We need 400 a year of the left end wall for a saw's welded steel base. Take y forwards from the base's rear face and z up from the ground.

The wall meets the inside of a 5 mm rear wall and runs to the front face at y = 500. It stands from z = 60, the base's underside, past the deck's top at 425, and must keep coolant on the deck. At the front a splash lip leans out at 45 degrees from y = 500, z = 425; this wall closes its end.

The deck meets this wall only up to y = 312. From there to the front wall, a chip well is open to the sump below.

Inside is the coolant sump. A pump shelf at z = 206 and a ledge for the chip tray at z = 300 are joined to the wall.

Some customers will add a chip screw, which needs a 70 mm passage at y = 410, z = 395. Until then a cover closes it, held by two M5 screws 90 mm apart on a level line.

Load: up to 3.7 kN, half of saw and bar, between feet 360 mm apart.

The wall has to hold coolant, close the splash lip's end and offer a passage for a chip screw. It is laser cut from 5 mm S235, so that it can be welded tight to the other walls.

Its top edge lies at z = 455, which makes a 30 mm rim above the deck. The upper front corner runs out at 45 degrees to y = 530, along the splash lip, and closes the lip's end up to the rim's height. Between y = 306 and 460 the top edge is 14 mm lower.

The passage is a plain 70 mm hole. Its cover's two M5 threads are cut in the plate itself, which at 5 mm gives them six turns. No loose nuts are then needed inside the sump.

Strength does not set the thickness. The 300 mm of plate below the passage would alone see 3,700 N x 360 / 4 / 75,000 mm³ = 4.4 MPa.

CAD program (CadQuery, mm):

```python
"""Left wall."""

import cadquery as cq

BASE_D = 500
WALL = 5
FOOT = 60
DECK_Z, RIM_Z = 425, 455
WELL_Y = 312
OUTLET_Y, OUTLET_Z, OUTLET_D, OUTLET_SCREWS = 410, 395, 70, 90

part = (
    cq.Workplane("YZ")
    .polyline([(WALL, FOOT), (BASE_D, FOOT), (BASE_D, DECK_Z), (BASE_D + RIM_Z - DECK_Z, RIM_Z), (460, RIM_Z), (460, RIM_Z - 14),
               (WELL_Y - 6, RIM_Z - 14), (WELL_Y - 6, RIM_Z), (WALL, RIM_Z)])
    .close()
    .extrude(WALL)
)

notch_floor = cq.selectors.NearestToPointSelector((WALL / 2, (460 + WELL_Y - 6) / 2, RIM_Z - 14))
part = part.faces(notch_floor).edges("|X").fillet(4)

outlet = cq.Workplane("YZ").center(OUTLET_Y, OUTLET_Z)
part = part.cut(outlet.circle(OUTLET_D / 2).extrude(WALL))  # for a chip screw
part = part.cut(outlet.pushPoints([(s * OUTLET_SCREWS / 2, 0) for s in (-1, 1)]).circle(5 / 2).extrude(WALL))

result = part
```
